The chain drive of our pipe facer runs in a closed housing and has to be greased now and then. For that, the housing's 4 mm aluminium cover has a round opening of 98 mm in front of the small sprocket. Please design what closes it. It must keep plastic shavings and dirt out and grease in, and come off with a hand tool on site.

From the opening's centre: three M3 threads lie in the cover on a circle of 124 mm, evenly spaced. Two of the cover's own countersunk screws sit flush at a radius of 67 mm, with heads of 11.2 mm. The housing's rounded end has a radius of 78 mm. Behind the opening, the bolt on the sprocket's shaft ends 6 mm below the cover's outer face.

It carries no load but gets knocked and rained on. 150 a year.

Nothing behind the opening reaches the cover's outer face, so a flat disc will do. It is laser cut from 3 mm DC01 sheet, then drilled, countersunk and zinc plated against rain.

The diameter is 148 mm. That overlaps the opening by 25 mm all round, and this broad flat contact holds back shavings and grease without a gasket. It isn't watertight. The disc also covers the two flush cover screws, whose heads reach out to 72.6 mm from the centre; one under 145 mm would end across them. It stays 4 mm inside the housing's edge.

Three countersunk M3 screws hold it, with their heads flush so that ribbons of plastic don't catch on them. Their countersinks are 1.7 mm deep. In 1.5 mm sheet they would break through, while 3 mm leaves a plain hole under each.

CAD program (CadQuery, mm):

```python
"""Inspection lid."""

import cadquery as cq

DRIVE_ANGLE = 44

sink = 3  # the size of the ISO 10642 screw that lies flush in the holes

result = (
    cq.Workplane("XY")
    .circle(148 / 2)
    .extrude(3)
    .faces(">Z")
    .workplane()
    .polarArray(124 / 2, DRIVE_ANGLE, 360, 3)
    .cskHole(3.4, 2 * 1.12 * sink, 90)
)
```
